A drone's detergent tank is polyethylene (HDPE) with a 3 mm wall, and it needs a filling mouth that a screw cap can close. Heights are from the flat top of the tank's raised filler boss, along its axis.

- The boss has a 62 mm hole. Its flat is 68 mm across, and its edge then rounds off.
- The cap has a 72 × 3 mm internal thread, 8 mm long, that starts 0.2 mm above the boss when shut.
- The cap's gasket covers the ring from 56 to 72.6 mm diameter; its underside is at 12 mm when squeezed.
- It is filled from a can by hand, and the cap is turned in wet gloves.
- No leak at the tank, which is never opened there again.
- Detergent, sun, vibration.
- 200 a year.

A joint that must never leak is best welded, and polyethylene welds only to its own kind, so the neck is HDPE too. Being round, it can be spin welded, and at 200 a year turning it from stock avoids a mould.

A spigot 61.6 mm across and 2.5 mm long centres it in the tank's hole; at 62 mm it would have no play to spin there. The weld melts away about 0.5 mm of height, and the spigot then ends flush with the inside of the wall. The shoulder above it rests on the boss; the weld forms on the ring between 62 and 68 mm.

The threaded part is 72 mm across and 14 mm high, so that the rim ends at 13.5 mm once the weld has sunk. From 12 mm it would end at 11.5 mm; the cap could follow by only 0.2 mm before it met the boss, and the gasket would lose all of its 0.3 mm squeeze. The bead of melt round the neck would hold the cap up further. On the higher rim the same cap shuts 1.5 mm higher than the brief has it, 1.7 mm above the boss, which leaves room for the bead, and all 8 mm of its thread still engage. The bore is 56 mm right through, wide enough for pouring, and leaves 8 mm of plastic behind the thread's outside diameter. That keeps this soft material round when the cap is tightened. A 1 mm chamfer starts the cap.

The model, in FreeCAD, has the neck as it is before welding:

```python
"""Filler neck."""

import FreeCAD as App
import Part
from FreeCAD import Vector

LEAD_IN = 0.5
TANK_WALL = 3
WELD_SINK = 0.5  # height that the spin weld melts away
FILLER_D = 72
FILLER_H = 14  # before welding; keeps the shut cap clear of the boss and the weld's bead
SPIGOT_D = 61.6  # spins in a 62 hole
SPIGOT_L = TANK_WALL - WELD_SINK
MOUTH_D = 56
FILLER_OUTSIDE = [(SPIGOT_D / 2 - LEAD_IN, -SPIGOT_L), (SPIGOT_D / 2, LEAD_IN - SPIGOT_L), (SPIGOT_D / 2, 0), (FILLER_D / 2, 0), (FILLER_D / 2, FILLER_H - 1), (FILLER_D / 2 - 1, FILLER_H)]
FILLER_INSIDE = [(MOUTH_D / 2, -SPIGOT_L), (MOUTH_D / 2, FILLER_H)]


def half_section(outside, inside):
    points = [Vector(r, 0, z) for r, z in outside + inside[::-1]]
    return Part.Face(Part.makePolygon(points + points[:1]))


neck = half_section(FILLER_OUTSIDE, FILLER_INSIDE).revolve(Vector(0, 0, 0), Vector(0, 0, 1), 360)

result = neck
Part.show(result)
```
